- The strip of deck between the two slots through which a robot's carriage stands on its drive.
- Datum: the rear fixing, on the centre line, at the level of the supporting flanges.
- Supports: a flange at each end, with M4 nuts 274 mm apart. The outer faces of the end panels lie 8 mm beyond each nut; the deck sheets beside the strip end 8.5 mm beyond the front one.
- The carriage's legs run along both sides, with inner faces 18.05 mm from the centre line.
- The carriage passes 2.2 mm above the flange level, its drive 2.8 mm below.
- A steel bar, 30 x 2 mm and 256 mm long, is joined underneath as a stiffener.
- A finger may press with 20 N.
- Drips of glue are wiped off; 400 a year.

Height is scarce: 2.2 mm above the flanges and 2.8 mm below. A flat 1.2 mm strip leaves 1 mm under the carriage, and the 2 mm stiffener leaves 0.8 mm over the drive. Folded edges would take up that room.

Alone, the strip would be far too soft. Under 20 N at mid-span it would sag by about 8 mm, so it relies on the bar underneath. DC01 suits this, because it spot welds easily to the bar, and the pair is powder coated together.

A width of 35 mm leaves 0.55 mm to each leg and keeps the slots narrow. The strip is 290.5 mm long: flush with the rear panel, and at the front level with the deck sheets. Its corners are rounded to 1 mm. One 4.5 mm hole at each end takes an M4 screw, beyond the carriage's travel.

The part in build123d (millimetres):

```python
"""Centre strip. x runs to the front and z up; the brief's datum lies at x = 6.5, y = 0, z = 110.8."""

from build123d import *

COVER_T = 1.2
PANEL_T = 1.5
CLEAR = {3: 3.4, 4: 4.5, 5: 5.5}
DEPTH = 289
DECK = 112
STRIP_HALF = 17.5
DECK_SCREW_X = (6.5, 280.5)
PANEL_TOP = DECK - COVER_T
AXES = {"x": (1, 0, 0), "y": (0, 1, 0), "z": (0, 0, 1)}
CUT = Mode.SUBTRACT


def outline(corners):
    """A polygon; a third number rounds that corner."""
    with BuildSketch() as sketch:
        Polygon(*[c[:2] for c in corners], align=None)
        for corner in corners:
            if len(corner) > 2 and corner[2]:
                fillet(sketch.vertices().sort_by_distance((*corner[:2], 0))[0], corner[2])
    return sketch.sketch


def rectangle(u0, u1, v0, v1, r=0):
    return outline([(u0, v0, r), (u1, v0, r), (u1, v1, r), (u0, v1, r)])


def circles(points, d):
    with BuildSketch() as sketch:
        with Locations(*points):
            Circle(d / 2)
    return sketch.sketch


def prism(axis, sketch, a, b, mode=Mode.ADD):
    """Extrudes a sketch along an axis from a to b. The sketch's axes are y z, x z or x y."""
    plane = {"x": Plane.YZ.offset(min(a, b)), "y": Plane.XZ.offset(-min(a, b)), "z": Plane.XY.offset(min(a, b))}[axis]
    extrude(plane * sketch, abs(b - a), dir=AXES[axis], mode=mode)


def drill(axis, points, d, a, b):
    prism(axis, circles(points, d), a, b, CUT)


with BuildPart() as strip:
    prism("z", rectangle(-PANEL_T, DEPTH, -STRIP_HALF, STRIP_HALF, 1), PANEL_TOP, DECK)
    drill("z", [(x, 0) for x in DECK_SCREW_X], CLEAR[4], PANEL_TOP, DECK)

result = strip.part
```
